- The elevator of a small drone is in two foam halves with the rudder between them. Only the left half has a control horn; this part must turn the right half with it.
- Hinge axis common to both halves; travel 20° each way.
- At the axis the halves begin 12 mm off the centreline. Their inner edges slope away to 44 mm at 60 mm aft. The foam is about 10 mm thick near the axis. The halves' front edges lie 1.25 mm behind the axis, and the fixed tailplane ends 1.25 mm ahead of it.
- The rudder has a notch for the crossing. The rudder's hinge line leans 20° back; square to that line the notch runs from 3.8 mm ahead of the elevator's axis to 8.2 mm behind it, and along the line from 9.4 mm below to 8.6 mm above. The rudder swings 25° each way.
- Torque to pass: half of the elevator's 0.12 N m at 25 m/s, so 0.06 N m, with little lag between the halves.
- Dew, no maintenance. 500 a year.

A U of 2 mm spring wire does this in one bent piece. Its crossbar lies on the hinge axis, so it only turns on the spot and the rudder's notch can stay small.

Stiffness sets the diameter. Over the 72 mm between the legs, 0.06 N m twists the wire by 60 × 72 / (73,000 × 1.57) = 0.038 rad, or about 2°. A 1.5 mm wire would give three times as much, and the right half would lag visibly. There is hardly room for a thicker one: in the 2.5 mm gap between tailplane and elevator, 2 mm leaves 0.25 mm on each side. Stress is no problem: each leg bends at its corner with 60 / 0.785 = 76 MPa.

The legs stand 36 mm off the centreline, well outboard of the sloping inner edges. They reach 22 mm aft of the axis and are glued into the foam, which spreads the load along them. The corners are bent to a 4 mm radius on the wire's centreline. Stainless 301 needs no coating against dew.

CAD program (CadQuery, mm):

```python
"""Elevator joiner."""

import cadquery as cq

ELEVATOR_WIRE_D, ELEVATOR_WIRE_X, ELEVATOR_WIRE_LEG = 2, 36, 22
ELEVATOR_WIRE_R = 4

path = (
    cq.Workplane("XY")
    .moveTo(-ELEVATOR_WIRE_X, -ELEVATOR_WIRE_LEG)
    .lineTo(-ELEVATOR_WIRE_X, -ELEVATOR_WIRE_R)
    .tangentArcPoint((-ELEVATOR_WIRE_X + ELEVATOR_WIRE_R, 0), relative=False)
    .lineTo(ELEVATOR_WIRE_X - ELEVATOR_WIRE_R, 0)
    .tangentArcPoint((ELEVATOR_WIRE_X, -ELEVATOR_WIRE_R), relative=False)
    .lineTo(ELEVATOR_WIRE_X, -ELEVATOR_WIRE_LEG)
)

wire = (
    cq.Workplane("XZ", origin=(-ELEVATOR_WIRE_X, -ELEVATOR_WIRE_LEG, 0))
    .circle(ELEVATOR_WIRE_D / 2)
    .sweep(path)
)

result = wire
```
